Four of these stand on the top of a mower's cutting deck, and the deck hangs from them. One design must suit all four corners.

Interfaces, in mm from the hanging pin's centre:
- the deck, a 3 mm steel sheet that may be cut for location, has its top 146.4 below;
- the pin is 14 in diameter, and an M8 screw through this part clamps its end face;
- a cross rib, 40 high and 4 thick, meets the part's inner face 18 behind the pin at the front corners, and 57 ahead of it at the rear ones;
- a lengthwise rib of the same height runs along the inner face between the cross ribs.

On a bank the 48 kg deck leans sideways on two hangers, 135 N at each pin. Jolts pull 350 N upward. Engine vibration is constant. Yearly number: 1,600.

The side load bends the part most, and its moment grows from the pin down to the ribs. So the hanger is a flat plate that widens downward, laser cut from 4 mm S235 and welded to deck and ribs.

It is 23 mm wide at the top and 96 mm over the lowest 42 mm or so. Just above the ribs the moment is 135 × 0.106 = 14.3 N m, and the section of 96 × 4² / 6 = 256 mm³ sees 56 MPa.

The foot reaches from 30 mm behind the pin to 66 mm ahead of it. That covers both places where a cross rib may meet it, so one shape serves front and rear. A tab, 40 mm long and 3 mm deep, drops into a slot in the deck and ends flush below; it places the hanger for welding. The 8.5 mm hole fits the M8 screw closely.

CAD program (build123d, mm):

```python
"""Deck hanger."""

import math
from build123d import *

DECK_T = 3
PLATE = 4
PIVOT_Z = 325
ARM_L = 188
ARM_RISE = 9
ARM_EYE = 13
HANGER_HOLE = 8.5
ARM_UP = ARM_L * math.sin(math.radians(ARM_RISE))
HANGER_Z = PIVOT_Z + ARM_UP
DECK_Z = 208
BED_H = 40
TAB_X = 18
TAB_L = 40


def outline(*corners):
    """A face through corners (x, y), or (x, y, radius) where a corner is rounded."""
    with BuildSketch() as sketch:
        Polygon(*[c[:2] for c in corners], align=None)
        for x, y, radius in [c for c in corners if len(c) == 3]:
            fillet(sketch.vertices().sort_by_distance((x, y, 0))[0], radius)
    return sketch.sketch


def holes(d, *centres):
    with Locations(*centres):
        Circle(d / 2, mode=Mode.SUBTRACT)


foot, rear, front = DECK_Z - HANGER_Z, TAB_X - 48, TAB_X + 48
with BuildPart() as hanger:
    with BuildSketch():
        add(outline((rear, foot), (front, foot), (front, foot + BED_H + 4, 10), (11, ARM_EYE, 12), (-12, ARM_EYE, 12), (rear, foot + BED_H + 4, 10)))
        with Locations((TAB_X, foot)):
            Rectangle(TAB_L, 2 * DECK_T)
        holes(HANGER_HOLE, (0, 0))
    extrude(amount=PLATE)

result = hanger.part
```
